Four soft links carry a camera under a drone and keep the rotors' shake, about 80 Hz in a hover, out of the picture. They hold some 110 g between them, hanging. The camera sits ahead of all four, so with accessories on it the front two are pulled with about 2 N each and the rear two are pressed with about 1 N each. Together they should let it bounce at about 30 Hz, and they must work on a cold morning as in summer.

Each joins two level plates, 2.2 mm thick, whose facing sides are 10.5 mm apart, through an 8 mm hole in each plate on one upright axis. It is pushed in by hand and must not work loose. A separate stop, about midway between the front and rear pairs, catches the camera after a drop of 2 mm there. The pairs are 32 mm apart, and with the camera level the 110 g are centred some 43 mm ahead of the four links' middle and 41 mm below it. The camera is tilted by hand, from level to straight down. The yearly need is 80,000.

A bounce of 30 Hz with 0.11 kg asks for (2π x 30)² x 0.11 = 3.9 N/mm, so about 1 N/mm from each link. A solid rubber post of this height would be far stiffer, so I make a hollow ball, 14.5 mm across with a 1 mm wall. In silicone of 30 Shore A I estimate 1 N/mm, which has to be tested. Silicone also changes little between cold and heat.

The sum for the bounce takes the weight as hanging midway between the pairs. With the pairs 32 mm apart and the camera ahead of them, the four links give against nodding only 4 x 1 x 16² = 1,024 N mm, or 1.02 N m, per radian, and the 0.11 kg sits some 59 mm from their middle. So the camera would nod at about √(1.02 / (0.11 x 0.059²)) / 2π = 8 Hz, and the mount would miss the 30 Hz. Links some 13 times as stiff would reach it but pass the rotors' shake on. I therefore ask the designers of both plates, the tilt hinge and the drone's lower shell to move the links and the camera. Moving the camera back by 43 mm is not enough: 41 mm below the links it would still nod at about √(1.02 / (0.11 x 0.041²)) / 2π = 12 Hz, and tilting it straight down carries its weight some 50 mm back. So the hinge must run through the camera's own centre of weight, midway between the pairs, and the pairs must stand 82 mm apart. The bounce is then 30 Hz, and with 4 x 1 x 41² = 6,724 N mm, or 6.72 N m, per radian the nod comes to about √(6.72 / (0.11 x 0.041²)) / 2π = 30 Hz too. The front pair stays where it is, as further forward the plates would block the battery door; the rear pair moves back by 50 mm and the camera by about 68 mm. The upper plate's two rear screws and their stand-offs on the shell go back by 50 mm too, as the plate would otherwise reach 43 mm past them and spring. The stop for a drop goes back by 25 mm, to stay about midway. The link itself stays as it is. How far its sideways give lowers the nod, and whether the drone's front feet show in the picture, has to be tested.

Each end has a neck 8 mm across and 2.2 mm long that fills the plate's hole, and a button 12 mm across and 1.8 mm thick behind it. The button's outer edge is bevelled to start it into the hole. A 5 mm bore runs right through, so the button can fold inward as it is pulled in.

The part is pressed between two mould halves round a mandrel. The mandrel is wider in the ball than in the bore, and the soft silicone is stripped off it.

The model, in CadQuery, is of the link alone:

```python
"""Damper. A thin ball of 30 Shore A silicone, about 1 N/mm, with a button at each end; its middle is the origin."""

import cadquery as cq

PLATE_T = 2.2
EYE_HOLE_D = 8
DAMPER_D, DAMPER_H, DAMPER_FLANGE_D, DAMPER_FLANGE, DAMPER_BORE = 14.5, 10.5, 12, 1.8, 5
DAMPER_WALL = 1
DAMPER_SEAT_D = 8.8

ball, neck, seat = DAMPER_H / 2, EYE_HOLE_D / 2, DAMPER_SEAT_D / 2
end, inside = ball + PLATE_T + DAMPER_FLANGE, (seat - 0.5 * DAMPER_WALL, ball - 0.85 * DAMPER_WALL)
top = [(seat, ball), (neck, ball), (neck, ball + PLATE_T), (DAMPER_FLANGE_D / 2, ball + PLATE_T), (DAMPER_FLANGE_D / 2, end - 1), (neck + 0.5, end),
       (DAMPER_BORE / 2, end), (DAMPER_BORE / 2, inside[1]), inside]
bottom = [(x, -y) for x, y in reversed(top)]

damper = (
    cq.Workplane("XZ")
    .polyline(top)
    .threePointArc((DAMPER_D / 2 - DAMPER_WALL, 0), bottom[0])
    .polyline(bottom[1:], includeCurrent=True)
    .threePointArc((DAMPER_D / 2, 0), top[0])
    .close()
    .revolve(360, (0, 0), (0, 1))
)

result = damper
```
